A robot's forearm carries the wrist and its bend motor, and lets cables through; x runs forward along the roll axis from the roll gear's front face, y left, z up. Behind x = 0 sit the gear's outer ring (80 mm, 22 mm long, twelve M3 screws on a 74 mm circle) and an 85 × 7 mm seal ending near x = −33. The 58 mm wide wrist turns at x = 164.5 and arrives with its gear case, 70 × 12 mm from y = −30 outwards, eight M3 threads on 64 mm; a separate left cheek sits on y = 41 with four M4 screws at x = 98.5, z = ±17 and ±29, and two 3 mm dowels at x = 108.5, z = ±29. A 40 mm motor, 77 mm long, lies across at x = 50.5, belted on the right; side covers meet y = ±48, and a 50 × 40 mm outlet plate lies on top at x = 27.5, z = 53. Loads are 120 N at x = 322.5 and 34 N·m of roll; 400 a year, in oil mist.

This is a closed box at the rear and half a fork in front. I sand cast it in A356, with two cores for the rooms and a third for the wrist's gap, whose rear end has metal on both sides, and mill the seats, holes and mating faces; walls are about 4.5 mm.

An 8.5 mm bulkhead takes the roll gear. Screws 30 mm long pass the 22 mm ring and hold 8 mm of thread. The load's 39 N·m pulls the worst screw with 4 × 39/(12 × 0.074) = 176 N, which is small for M3. Only the last 4 mm of bore fits the ring; the rest is 2 mm wider, so the gear slides in easily.

Wrist and gear case are 71 mm long together and could not enter a closed fork. The left side is therefore cut away for the separate cheek. The right cheek is 12 mm thick, with a boss to y = −30 and a 6 mm floor behind the gear case. Seven countersunk screws hold that case; the eighth place falls in the belt's way.

Side windows give access to motor and belt.

The part in CadQuery (millimetres):

```python
"""Forearm. Here x starts on the elbow's axis, 115.5 mm behind the roll gear's front face, where the brief has x = 0; y and z are as in the brief."""

import math
import cadquery as cq

FOREARM = 280
GEAR_SIDE, CABLE_SIDE = -1, 1  # gears and belts lie in the right cheeks, the harness in the left ones
SIDES = (GEAR_SIDE, CABLE_SIDE)
WALL = 4.5
SPOT_FACE, INNER_STOCK = 10, 1.5  # of faces that are machined inside a casting
STOCK, DRAFT, LEAD = 2, 1.2, 0.5  # machining stock, draft, lead-in chamfer
PITCH = {3: 0.5, 4: 0.7}
CLEARANCE = {3: 3.4}
SUNK_HEAD, DRILL_POINT, JIG_POINT = 2.24, 140, 118  # ISO 10642 head over thread; carbide drill on the mill, twist drill in a jig


class Gear:
    """A strain wave unit. z = 0 is the outer ring's face; the inner ring (of a hat type, the circular spline) stands out towards -z."""

    def __init__(self, d, ring, spline, thread, outer_circle, outer_count, clock):
        self.d = d
        self.ring = ring
        self.spline = spline
        self.thread = thread
        self.outer_circle = outer_circle
        self.outer_count = outer_count
        self.clock = clock  # of the outer screws, so that they clear the covers' bosses

    @property
    def outer_spots(self):
        return circle_of(self.outer_circle, self.outer_count, self.clock)


GEAR_4 = Gear(80, 22, 15.5, 3, 74, 12, 11)
GEAR_5 = Gear(70, 12, 5.5, 3, 64, 8, 0)
MOTOR_5_FRAME = 40
SEAL_4 = (85, 7)
SEAL_SUNK = 0.5
CENTRES = {5: 114}
FORE_EARTH = (166, -21, 29)
EARTH_BOSS = 9
GEAR_4_SEAT = 78
FORE_BACK, FORE_HALF, FORE_HIGH, FORE_MID, NOSE_R, NOSE_SLOPE = 82.5, 48, 49.5, (190, 45.3), 38, 6
GAP_HALF, GAP_BOTTOM, NOSE_BOSS = 36, 204, 30
FORE_SCREWS = [(x, s * z) for x, z in ((115, 44), (213, 39.5), (294.5, 31.3)) for s in (1, -1)]
BULKHEAD, FORE_WINDOW, CHEEK_FLOOR = 8.5, (126, 196, 35), 41
SUPPORT_SEAM = 235
SUPPORT_LAP = 208
SUPPORT_SPOTS, SUPPORT_PINS = [(214, z) for z in (-29, -17, 17, 29)], [(224, z) for z in (-29, 29)]
MOTOR_5_FACE, MOTOR_5_SPOTS = 31.5, [(x, z) for x in (-9, 9) for z in (-26, 26)]
UTILITY, UTILITY_X, UTILITY_SEAT, UTILITY_HOLES, UTILITY_WINDOW = (50, 40), 143, 53, (42, 32), (34, 24)
TUBE_4 = (50, 3)  # flange and its thickness
CABLE_CLAMP = 38  # the bore that squeezes it
MARK, DOT = (6, 2, 1), (2.5, 0.8)  # zero marks: a groove's length, width and depth; a drilled dot's diameter and depth
GEAR_4_FACE = GEAR_4_SEAT + GEAR_4.spline
GEAR_4_END = GEAR_4_FACE + GEAR_4.ring
GEAR_5_END = NOSE_BOSS + GEAR_5.ring
MOTOR_5_X = FOREARM - CENTRES[5]


def polar(r, angle, centre=(0, 0)):
    return centre[0] + r * math.cos(math.radians(angle)), centre[1] + r * math.sin(math.radians(angle))


def circle_of(d, count, first=0):
    return [polar(d / 2, first + k * 360 / count) for k in range(count)]


def corners(width, height):
    return [(u * width / 2, v * height / 2) for u in (-1, 1) for v in (-1, 1)]


def top(z, x=0, y=0):
    return cq.Plane((x, y, z), (1, 0, 0), (0, 0, 1))


def back(x):
    return cq.Plane((x, 0, 0), (0, -1, 0), (-1, 0, 0))


def flank(side, y, at=(0, 0)):
    """A face that looks to that side, y out from the middle, about the point (x, z)."""
    return cq.Plane((at[0], side * y, at[1]), (-side, 0, 0), (0, side, 0))


def seen(side, spots):
    """Points (x, z) as they lie on a flank."""
    return [(-side * x, z) for x, z in spots]


def block(x0, x1, y0, y1, z0, z1):
    return cq.Workplane("XY", origin=(x0, y0, z0)).box(x1 - x0, y1 - y0, z1 - z0, centered=False)


def rod(d, y0, y1, at):
    """A cylinder along y about the point (x, z)."""
    return cq.Workplane("XZ", origin=(at[0], y1, at[1])).circle(d / 2).extrude(y1 - y0)


def drafted(outline_at, half, draft=DRAFT):
    """A side outline that has its size at +-half and grows by the draft towards the parting; outline_at takes y and an inset."""
    grow = half * math.tan(math.radians(draft))
    wires = [outline_at(y, inset).val() for y, inset in ((half, 0), (0, -grow), (-half, 0))]
    return cq.Workplane(obj=cq.Solid.makeLoft(wires, True))


def turned(plane, profile, spots=((0, 0),)):
    """A profile of (diameter, z), turned about the plane's normal at each spot."""
    shape = (
        cq.Workplane("XZ")
        .polyline([(d / 2, z) for d, z in profile])
        .close()
        .revolve(360, (0, 0, 0), (0, 1, 0))
        .val()
    )
    return cq.Workplane(plane).pushPoints(list(spots)).eachpoint(lambda at: shape.moved(at), True)


def bore(mouth, d, depth, lead=LEAD):
    """A round seat with a lead-in at its mouth."""
    lip = [(d, -lead), (d + 2 * lead, 0)] if lead else [(d, 0)]
    return turned(mouth, [(0, -depth), (d, -depth), *lip, (0, 0)])


def blind(mouth, spots, d, depth, drill, drill_depth):
    """Threads or reamed holes, d across, with the drilled hole below them."""
    point = drill / 2 / math.tan(math.radians(DRILL_POINT / 2))
    profile = [(0, -drill_depth - point), (drill, -drill_depth), (drill, -depth), (d, -depth), (d, 0), (0, 0)]
    return turned(mouth, profile, spots)


def tapped(mouth, spots, thread, depth, spare=3):
    """Blind threads; the drill goes some spare pitches past them."""
    return blind(mouth, spots, thread, depth, thread - PITCH[thread], depth + spare * PITCH[thread])


def forearm_edge(x):
    """Half the height of the forearm's side at x: one arc from its rear to the round nose."""
    (x0, z0), (x1, z1), (x2, z2) = (FORE_BACK, FORE_HIGH), FORE_MID, polar(NOSE_R, 90 - NOSE_SLOPE, (FOREARM, 0))
    return z0 * (x - x1) * (x - x2) / ((x0 - x1) * (x0 - x2)) + z1 * (x - x0) * (x - x2) / ((x1 - x0) * (x1 - x2)) + z2 * (x - x0) * (x - x1) / ((x2 - x0) * (x2 - x1))


def forearm_outline(y, by=0, rear=FORE_BACK):
    nose, rear = polar(NOSE_R - by, 90 - NOSE_SLOPE, (FOREARM, 0)), rear + by
    middle = (rear + nose[0]) / 2
    upper = [(rear, forearm_edge(rear) - by), (middle, forearm_edge(middle) - by), nose]
    lower = [(x, -z) for x, z in upper]
    return (
        cq.Workplane("XZ", origin=(0, y, 0))
        .moveTo(*upper[0])
        .threePointArc(upper[1], upper[2])
        .threePointArc((FOREARM + NOSE_R - by, 0), lower[2])
        .threePointArc(lower[1], lower[0])
        .close()
    )


def utility_outline(y, by=0):
    half = UTILITY[0] / 2 + 1 - by
    x0, x1, z1 = UTILITY_X - half, UTILITY_X + half, UTILITY_SEAT + 1.5 - by
    return cq.Workplane("XZ", origin=(0, y, 0)).polyline([(x0, 40), (x1, 40), (x1, z1), (x0, z1)]).close()


def forearm_body():
    """The forearm as cast, solid and without its gap; the mould parts at y = 0."""
    body = drafted(lambda y, by: forearm_outline(y, by, FORE_BACK - STOCK), FORE_HALF + STOCK)
    return body.union(drafted(utility_outline, UTILITY[1] / 2 + 1, 2))


def wrist_gap(by=0):
    r, x0, x1 = GAP_HALF + by, GAP_BOTTOM + GAP_HALF, 400
    return cq.Workplane("XY", origin=((x0 + x1) / 2, 0, 0)).slot2D(x1 - x0 + 2 * r, 2 * r).extrude(70, both=True)


def forearm_gap():
    """The gap for the wrist, and the place of the side support."""
    return (
        wrist_gap()
        .union(block(SUPPORT_SEAM - 0.5 + STOCK, 400, 0, 70, -70, 70))
        .cut(rod(2 * NOSE_R - 0.4, -GAP_HALF - 1, -NOSE_BOSS + STOCK, (FOREARM, 0)))
    )


def forearm_room():
    """The room for motor 5."""
    start, half = GEAR_4_END + BULKHEAD, FORE_HALF - WALL
    room = (
        forearm_outline(half, WALL - 0.5, start - WALL + 0.5)
        .extrude(2 * half)
        .edges("|Y and <X")
        .fillet(4)
        .intersect(block(0, GAP_BOTTOM + 12, -60, 60, -60, 60))
        .cut(wrist_gap(WALL))
        .cut(block(SUPPORT_LAP - 4, 300, 0, 60, -60, 60))
    )
    for spot in FORE_SCREWS[2:4]:
        room = room.cut(rod(10, FORE_HALF - 12, FORE_HALF, spot)).cut(rod(10, -FORE_HALF, -FORE_HALF + 12, spot))
    for z0, z1 in ((MOTOR_5_FRAME / 2 + 1.5, 60), (-60, -MOTOR_5_FRAME / 2 - 1.5)):
        room = room.cut(block(MOTOR_5_X - 16, MOTOR_5_X + 16, -MOTOR_5_FACE - STOCK, -MOTOR_5_FACE + 9, z0, z1))
    x, y, z = FORE_EARTH
    return room.cut(rod(EARTH_BOSS, y - 4, y + INNER_STOCK, (x, z)))


def forearm_windows():
    """The windows of the room and the belt's way."""
    half = FORE_HALF - WALL
    x0, x1, z = FORE_WINDOW
    u, v = UTILITY_WINDOW
    return [
        block(x0, x1, half - 1, FORE_HALF + 6, -z, z).edges("|Y").fillet(8),
        block(x0, x1, -FORE_HALF - 6, -half + 1, -z, z).edges("|Y").fillet(8),
        block(x1 - 20, FOREARM - NOSE_R - 3, -FORE_HALF - 6, -CHEEK_FLOOR, -15.5, 15.5).edges("|Y").fillet(3),
        block(x1 - 20, SUPPORT_LAP + 6, CHEEK_FLOOR + 0.5, FORE_HALF + 6, -21, 21).edges("|Y").fillet(3),
        block(UTILITY_X + 1 - u / 2, UTILITY_X + 1 + u / 2, -v / 2, v / 2, 30, UTILITY_SEAT + 8).edges("|Z").fillet(3),
    ]


def forearm_seats():
    """The machined faces, seats and zero marks."""
    rear, axis = back(FORE_BACK), (FOREARM, 0)
    earth_x, earth_y, earth_z = FORE_EARTH
    dot_d, dot_depth = DOT
    dot_point = dot_d / 2 / math.tan(math.radians(JIG_POINT / 2))
    return [
        # cover faces and rear face
        block(50, 350, -FORE_HALF - 2 * STOCK, -FORE_HALF, -75, 75),
        block(50, 350, FORE_HALF, FORE_HALF + 2 * STOCK, -75, 75),
        block(FORE_BACK - 2 * STOCK, FORE_BACK, -75, 75, -75, 75),
        # seat of the seal, room for gear 4 and its seat
        bore(rear, SEAL_4[0], SEAL_4[1] + SEAL_SUNK),
        bore(rear, GEAR_4.d + 2, GEAR_4.ring + 7, lead=0),
        bore(back(FORE_BACK + GEAR_4.ring + 7), GEAR_4.d, GEAR_4_END - FORE_BACK - GEAR_4.ring - 7),
        # seats of the hollow shaft and of the cable clamp
        bore(back(GEAR_4_END), *TUBE_4),
        bore(back(GEAR_4_END + TUBE_4[1]), CABLE_CLAMP, BULKHEAD - TUBE_4[1] + 0.5),  # open towards motor 5
        # lap and seam of the side support
        block(SUPPORT_LAP - 0.2, 270, CHEEK_FLOOR, FORE_HALF + 1, -75, 75),
        block(SUPPORT_SEAM - 0.5, 270, GAP_HALF - 1, GAP_HALF + 8, -75, 75),
        # face towards the wrist, seat of gear 5 and way of the belt
        rod(2 * NOSE_R + 6, -NOSE_BOSS, -NOSE_BOSS + STOCK + 0.5, axis),
        bore(flank(CABLE_SIDE, -NOSE_BOSS, axis), GEAR_5.d, GEAR_5.ring),
        cq.Workplane(flank(GEAR_SIDE, GEAR_5_END - 0.5, (FOREARM - (NOSE_R + 10) / 2, 0))).slot2D(NOSE_R + 10 + 30, 30).extrude(8),
        # seats of the motor plate and of the utility plate
        block(MOTOR_5_X - 25, MOTOR_5_X + 25, -MOTOR_5_FACE - STOCK - 0.5, -MOTOR_5_FACE, -33, 33).edges("|Y").fillet(6.5),
        block(UTILITY_X - 45, UTILITY_X + 45, -40, 40, UTILITY_SEAT, UTILITY_SEAT + 2 * STOCK),
        # zero marks
        *[
            cq.Workplane(flank(side, FORE_HALF - MARK[2], (FORE_BACK + (MARK[0] - 3) / 2, 19)))
            .slot2D(MARK[0] + 3 + MARK[1], MARK[1])
            .extrude(2 * MARK[2])
            for side in SIDES
        ],
        turned(
            top(NOSE_R - 0.2, FOREARM, GEAR_SIDE * (NOSE_BOSS + 2.5)),
            [(0, -dot_depth - dot_point), (dot_d, -dot_depth), (dot_d, 1), (0, 1)],
        ),
        # seat of the earth lug
        rod(SPOT_FACE, earth_y, earth_y + INNER_STOCK, (earth_x, earth_z)),
    ]


def forearm_holes():
    """The screw and dowel holes."""
    right, left = flank(GEAR_SIDE, FORE_HALF), flank(CABLE_SIDE, FORE_HALF)
    lap = flank(CABLE_SIDE, CHEEK_FLOOR)
    earth_x, earth_y, earth_z = FORE_EARTH
    d, sink = CLEARANCE[GEAR_5.thread], round(SUNK_HEAD * GEAR_5.thread + 0.08, 1)
    depth = FORE_HALF - GEAR_5_END + 0.2
    return [
        # earth stud
        rod(4, -MOTOR_5_FACE - 0.2, earth_y, (earth_x, earth_z)),
        # gear 4 screws
        cq.Workplane("YZ", origin=(GEAR_4_END, 0, 0)).pushPoints(GEAR_4.outer_spots).circle(GEAR_4.thread / 2).extrude(BULKHEAD + 0.2),
        # gear 5 screws
        turned(
            flank(GEAR_SIDE, FORE_HALF, (FOREARM, 0)),
            [(0, -depth), (d, -depth), (d, (d - sink) / 2), (sink, 0), (0, 0)],
            [s for s in GEAR_5.outer_spots if s[0] > -30],
        ),
        # cover screws
        tapped(right, FORE_SCREWS[:4], 3, 7),
        tapped(right, FORE_SCREWS[4:], 3, 4.1, spare=2),
        tapped(left, seen(CABLE_SIDE, FORE_SCREWS[:2]), 3, 7),
        # side support screws and dowels
        tapped(lap, seen(CABLE_SIDE, SUPPORT_SPOTS), 4, 9.5),
        blind(lap, seen(CABLE_SIDE, SUPPORT_PINS), 3, 5, 2.8, 6),
        # motor plate screws
        cq.Workplane("XZ", origin=(MOTOR_5_X, -MOTOR_5_FACE, 0)).pushPoints(MOTOR_5_SPOTS).circle(1.5).extrude(-9.2),
        # utility plate screws
        tapped(top(UTILITY_SEAT, UTILITY_X), corners(*UTILITY_HOLES), 3, 6),
    ]


def make_forearm():
    forearm = forearm_body().cut(forearm_gap()).cut(forearm_room())
    for tool in forearm_windows() + forearm_seats() + forearm_holes():
        forearm = forearm.cut(tool)
    return forearm


result = make_forearm()
```
